Closes a toy quadcopter's belly bay, and carries the cell and a camera.

- Datum: craft centre, bay mouth; x rearward, z up.
- Bay: opening x -24 to 26, 27 mm wide, walls 1.15.
- Hinge: 1.5 mm pin at x 29.4, z 2.15, between lugs 20.8 mm apart. Opens 90 degrees, then stops.
- Catch: level ledge at z 12.2, running rearward from the front wall's outer face (x -25.15), reached through a slot in front of that wall, 4.9 long, 8.4 wide.
- Cell: 42 x 25 x 9 mm, 19.5 g, its underside at z 1.55.
- Camera case below: x -21.5 to 17.5, 20 mm wide, top at z -1.3. Pins 3.0 mm at (-16, 0) and 1.8 mm at (6, 2.5). Side lugs at x -2, 6 mm long, 0.8 proud, undersides at z -9. It needs air above.
- Load: 8 N down in a hard landing. Children open it by hand.
- 100,000 a year.

The door must hold 8 N yet open with a finger, so the latch decides the design. A plain spring hook would have to be stiff to hold. I use a rocker instead: the door hangs on two short straps behind a square hook, so a load tips the hook further over its ledge. The straps are also its spring. To clear the ledge the hook must move 1.1 mm, 13 mm above them, so they bend by 0.085 rad. Two ABS straps (2300 MPa), each 2.5 x 1 mm and 3 mm long, take 27 N mm for that: about 6 N on the tab's lower edge, 4.5 mm below them, which a child's finger can still give. Two posts stop the tab after 0.5 mm, before the straps bend for good.

ABS suits the snapping parts. The plate is 1 mm thick, stiffened by four ribs 1.8 mm high on which the cell lies, and by keels that run on to the knuckles. The heels of the knuckles meet the bay's wall at 90 degrees.

Two hooks take the camera's lugs, and two unequal holes take its pins, so it fits one way only. Large openings let its heat out. The knuckles' 1.75 mm holes turn freely on the pin and need a slide each.

The core under the hook draws downward between the straps. If the arm only tapered upward, the foot of its inner face would stand 0.15 mm in that core's way. So that face leans the other way over the 5 mm between the straps: from x -25.6 under the hook to -25.75 where it runs out into the tab. The arm is 1 mm thick there.

The model, in FreeCAD:

```python
"""Battery door. Here z is the height over the floor on which the craft stands; the brief's z 0, the bay's mouth, lies at 54.5."""

import math

import FreeCAD as App
import Part
from FreeCAD import Vector

DRAFT = 1
SLOPE = math.tan(math.radians(DRAFT))
PLAY = 0.1
WALL = 0.9
BAY_FRONT, BAY_REAR, BAY_HALF, BAY_MOUTH, BAY_ROOF, BAY_WALL = -24, 26, 13.5, 54.5, 65.8, 1.15
DOOR_T, DOOR_RIB_W, DOOR_RIB_H, DOOR_KEEL_H, DOOR_RIBS = 1, 0.95, 1.8, 2.8, (6.2, 9)
DOOR_FLANGE_X, DOOR_FLANGE_H, DOOR_VENTS, DOOR_VENT_HALF = 2, 2.2, [(-12.5, 2.5), (9, 17.5)], 4.9
DOOR_GAP = 0.25  # the door shuts this much further, so that its hook always drops in
DOOR_TOP = BAY_MOUTH - DOOR_GAP
DOOR_UNDER = DOOR_TOP - DOOR_T
HINGE_X = 29.4
KNUCKLE_R = 2.15
KNUCKLE_HALF = 10.1
KNUCKLE_W = 4.5
HEEL = 3.5
HINGE_PIN_D = 1.5
HINGE_Z = BAY_MOUTH + KNUCKLE_R
LATCH_X = BAY_FRONT - BAY_WALL - 0.3
LATCH_T = 1.3
LATCH_HALF = 5.2
CATCH_Z, CATCH, CATCH_HALF, CATCH_H, BARB_H = BAY_ROOF + WALL, 1.1, 2.5, 3, 1.6  # the hook's square face rests on the bay's roof
STRAP_L = 3
STRAP_W = 2.5
PRESS_TAB_DROP = 4
PRESS_TAB_LEAN = 2.2
PRESS_TAB_HALF = DOOR_RIBS[0] + (DOOR_RIB_W + PLAY) / 2  # the tab's cheeks lie in line with the door's inner ribs
STOP_X, STOP_GAP, STOP_TIP, STOP_ROOT = BAY_FRONT + 0.5, 0.5, 1.9, 3.2  # the posts that end the latch's travel
CAMERA_REAR = 17.5
CAMERA_HALF = 10
CAMERA_SEAM = 45.5
CAMERA_PINS = [(-16, 0, 3.2), (6, 2.5, 2)]  # x, y, diameter: unequal, and one off the centre line, so that the camera clips on one way only
HOOK_X = -2
HOOK_W = 6
HOOK_T = 1
HOOK_Z = CAMERA_SEAM - 0.15
CLIP_LUG = 0.8


def wedge_between(first, second):
    """A solid between two level rectangles, each (x0, x1, y0, y1, z)."""
    low, high = sorted((first, second), key=lambda level: level[-1])
    x0, x1, y0, y1, z0 = low
    u0, u1, v0, v1, z1 = high
    # makeWedge tapers along y; a quarter turn about x stands it up along z
    wedge = Part.makeWedge(x0, z0, -y1, -v1, u0, x1, z1, -y0, -v0, u1)
    return wedge.rotated(Vector(0, 0, 0), Vector(1, 0, 0), 90)


def plate(x0, x1, y0, y1, corner=0):
    """A piece of the door's thickness, with rounded corners if corner is given."""
    body = Part.makeBox(x1 - x0, y1 - y0, DOOR_T, Vector(x0, y0, DOOR_UNDER))
    if corner:
        body = body.makeFillet(corner, [e for e in body.Edges if e.BoundBox.ZLength > DOOR_T / 2])
    return body


def rod_y(d, x, z, y0, y1):
    return Part.makeCylinder(d / 2, y1 - y0, Vector(x, y0, z), Vector(0, 1, 0))


def both_sides(shape):
    twin = Part.Compound([shape]).mirror(Vector(0, 0, 0), Vector(0, 1, 0))
    return [shape, twin.Solids[0]]


def door_hinge_holes():
    return both_sides(rod_y(HINGE_PIN_D + 0.25, HINGE_X, HINGE_Z, KNUCKLE_HALF - KNUCKLE_W, KNUCKLE_HALF + 1))


def hook_windows():
    """The door is open above each camera hook's barb."""
    return both_sides(plate(HOOK_X - HOOK_W / 2 - 0.2, HOOK_X + HOOK_W / 2 + 0.2, CAMERA_HALF - 0.2, CAMERA_HALF + CLIP_LUG + PLAY + 0.1))


def latch_levels():
    """The latch as level rectangles: the press tab's tip and root, the arm's root and neck, the hook's square face, its land, and the top of its ramp."""
    back, neck, point = LATCH_X - LATCH_T, LATCH_X - 0.15, BAY_FRONT - BAY_WALL + CATCH
    rows = [(back - PRESS_TAB_LEAN, LATCH_X - PRESS_TAB_LEAN - PLAY, PRESS_TAB_HALF - PLAY / 2, DOOR_UNDER - PRESS_TAB_DROP), (back, LATCH_X, PRESS_TAB_HALF, DOOR_UNDER),
            (back, LATCH_X, LATCH_HALF, DOOR_UNDER), (back + 0.15, neck, CATCH_HALF, CATCH_Z), (back + 0.15, point, CATCH_HALF, CATCH_Z), (back + 0.16, point - 0.01, CATCH_HALF - 0.01, CATCH_Z + 0.4),
            (back + 0.2, neck - 0.3, CATCH_HALF - PLAY, CATCH_Z + CATCH_H)]
    return [(x0, x1, -half, half, z) for x0, x1, half, z in rows]


def latch_stop():
    """A cheek on the side of the press tab, and the post under the door that it meets before the straps take a set."""
    (tip_x, _, _, tip_y, low), (root_x, _, _, root_y, high), *_ = latch_levels()
    tip, root, lean = (tip_y - DOOR_RIB_W, tip_y), (root_y - DOOR_RIB_W - PLAY, root_y), 0.6 * SLOPE * PRESS_TAB_DROP
    cheek = [(tip_x, STOP_X - STOP_GAP, *tip, low), (root_x, STOP_X - STOP_GAP + lean, *root, high)]
    post = [(STOP_X, STOP_X + STOP_TIP, *tip, low), *[(STOP_X - lean, STOP_X + STOP_ROOT, *root, z) for z in (high, DOOR_TOP)]]
    return [wedge_between(*pair) for levels in (cheek, post) for pair in zip(levels, levels[1:])]


def latch_core():
    """The way out, downward between the straps, for the core under the hook. The arm's inner face leans back from it, down into the tab."""
    face, low = LATCH_X - 0.15, DOOR_UNDER - 1
    return wedge_between((face - 0.6 * SLOPE * (CATCH_Z - low), LATCH_X + PLAY, -CATCH_HALF, CATCH_HALF, low), (face, LATCH_X + PLAY, -CATCH_HALF, CATCH_HALF, CATCH_Z))


rear, half = BAY_REAR + BAY_WALL - PLAY, BAY_HALF + BAY_WALL
y0, y1, y2 = CAMERA_HALF + 0.25, CAMERA_HALF + CLIP_LUG + PLAY, CAMERA_HALF + CLIP_LUG + PLAY + HOOK_T
x0, x1, front = HOOK_X - HOOK_W / 2, HOOK_X + HOOK_W / 2, BAY_FRONT - BAY_WALL
neck, heel_top = HINGE_X - KNUCKLE_R + PLAY, HINGE_Z + KNUCKLE_R + PLAY / 2

outline = [(neck, DOOR_UNDER), (HINGE_X + 1.5, DOOR_UNDER), (HINGE_X + HEEL, heel_top - 1), (HINGE_X + HEEL, heel_top), (neck, heel_top), (neck, DOOR_UNDER)]
knuckle = Part.Face(Part.makePolygon([Vector(x, KNUCKLE_HALF - KNUCKLE_W, z) for x, z in outline])).extrude(Vector(0, KNUCKLE_W, 0))
knuckle = knuckle.makeFillet(KNUCKLE_R, [e for e in knuckle.Edges if e.CenterOfMass.x < neck + 0.01 and e.CenterOfMass.z > heel_top - 0.01])

openings = [plate(start, end, -DOOR_VENT_HALF, DOOR_VENT_HALF, 1.5) for start, end in DOOR_VENTS]
openings.append(plate(LATCH_X - STRAP_L, LATCH_X + STRAP_L, -PRESS_TAB_HALF - 1, PRESS_TAB_HALF + 1, 0.5))
for x, y, d in CAMERA_PINS:
    openings.append(Part.makeCylinder(d / 2 + PLAY, DOOR_T, Vector(x, y, DOOR_UNDER)))
door = plate(front, rear, -half, half, 1.5).cut(openings)

# Two straps are the latch's pivot and its spring
strap_y = (2 * LATCH_HALF - STRAP_W - 0.4) / 2
parts = both_sides(plate(LATCH_X - LATCH_T / 2, LATCH_X + LATCH_T / 2 + STRAP_L, strap_y - STRAP_W / 2, strap_y + STRAP_W / 2))
parts.append(plate(HINGE_X - 4, HINGE_X, -KNUCKLE_HALF, KNUCKLE_HALF))
door = door.fuse(parts).removeSplitter()

# Knuckles; the flat tops of their heels meet the bay's wall when the door hangs open
parts = both_sides(knuckle)
# Ribs under the cell, and keels that carry them on to the knuckles
for y in DOOR_RIBS:
    root, tip = (y - DOOR_RIB_W / 2 - 0.05, y + DOOR_RIB_W / 2 + 0.05), (y - DOOR_RIB_W / 2, y + DOOR_RIB_W / 2)
    parts += both_sides(wedge_between((BAY_FRONT + 0.6, BAY_REAR - 0.5, *root, DOOR_TOP), (BAY_FRONT + 2, BAY_REAR - 1.5, *tip, DOOR_TOP + DOOR_RIB_H)))
    parts += both_sides(wedge_between((CAMERA_REAR, HINGE_X + 1.2, *root, DOOR_UNDER), (BAY_REAR - 2, HINGE_X - 0.5, *tip, DOOR_UNDER - DOOR_KEEL_H)))
parts += both_sides(wedge_between((DOOR_FLANGE_X, rear - 1.6, half - DOOR_RIB_W - PLAY, half, DOOR_UNDER), (DOOR_FLANGE_X + 8, rear - 3, half - DOOR_RIB_W - PLAY / 2, half - PLAY / 2, DOOR_UNDER - DOOR_FLANGE_H)))
door = door.fuse(parts).removeSplitter()

# Latch: a rocker whose square hook lies over the bay's roof. A load on the door tips the hook further in; about 6 N on the tab's lower edge rocks it out
levels = latch_levels()
parts = [wedge_between(low, high) for low, high in zip(levels, levels[1:]) if high[-1] > low[-1]]
parts += [twin for part in latch_stop() for twin in both_sides(part)]
door = door.fuse(parts).removeSplitter()

# Hooks for the camera
parts = both_sides(wedge_between((x0, x1, y1 + 0.1, y2 + 0.2, DOOR_UNDER), (x0 + 0.2, x1 - 0.2, y1, y2, HOOK_Z)))
parts += both_sides(wedge_between((x0 + 0.2, x1 - 0.2, y0, y2, HOOK_Z), (x0 + 0.3, x1 - 0.3, y1 + 0.2, y2 - 0.1, HOOK_Z - BARB_H)))
door = door.fuse(parts).removeSplitter()

door = door.cut(door_hinge_holes() + [latch_core()] + hook_windows())

result = door.removeSplitter()
Part.show(result)
```
